Two of these members tie the side walls of a tracked vehicle's hull together, in line with the bolted track frames. Each spans the 592 mm between two steel plates on the walls, with its centre 29.5 mm above the floor. When one track end hits a kerb, the frame outside bends the member's end with 295 N m. The battery stands between the two members, and its tray leaves 27 mm from each member's centre line. Measured from the vehicle's middle, two battery straps are held down on top at ±70 mm and two cable clips at ±130 mm, all with M5 screws from above. The hull is damp inside. 400 are needed a year.

Bending from either end, with little room to the side, calls for a closed section. Square tube of 40 x 40 x 2 mm, with its rounded corners, has a modulus of 3,540 mm³, so 295 N m gives 83 MPa, about a third of what S235 yields at. Its half width of 20 mm leaves 7 mm to the battery tray, and its underside stands 9.5 mm above the floor, so water can run beneath it.

It is sawn square to 592 mm and welded to the plates at both ends. A 2 mm wall is too thin to hold an M5 thread, and nobody can reach a nut inside, so the top wall gets four 7 mm holes for blind rivet nuts, at ±70 and ±130 mm. They are drilled in a jig, and both tubes are the same piece.

The part in build123d (millimetres):

```python
"""Cross tube."""

from build123d import *

SIDES = (1, -1)  # left, right
RIVET_NUT = {4: (6, 9, 10, 4.5), 5: (7, 10, 12, 5.5)}  # blind rivet nuts: hole, head, shank, thread
HULL_X = 305
SIDE_T = 3
INSIDE_X = HULL_X - SIDE_T
CROSS = 40
CROSS_WALL = 2
DOUBLER_T = 6
DOUBLER_X = INSIDE_X - DOUBLER_T
STRAP_X = 70
CLIP_X = 146
CLIP_REACH = 16
CROSS_NUT_XS = (STRAP_X, CLIP_X - CLIP_REACH)
UNDER = (Align.CENTER, Align.CENTER, Align.MAX)


def tube(w, h, wall):
    with BuildSketch() as section:
        RectangleRounded(w, h, 1.5 * wall)
        RectangleRounded(w - 2 * wall, h - 2 * wall, 0.5 * wall, mode=Mode.SUBTRACT)
    return section.sketch


def holes(places, d, depth):
    """Holes of the piece in work; each place looks out of its face."""
    with Locations(*places):
        Cylinder(d / 2, depth, align=UNDER, mode=Mode.SUBTRACT)


with BuildPart() as cross:
    extrude(Plane.YZ * tube(CROSS, CROSS, CROSS_WALL), amount=DOUBLER_X, both=True)
    holes([(s * x, 0, CROSS / 2) for s in SIDES for x in CROSS_NUT_XS], RIVET_NUT[5][0], CROSS_WALL)  # for straps and cable clips

result = cross.part
```
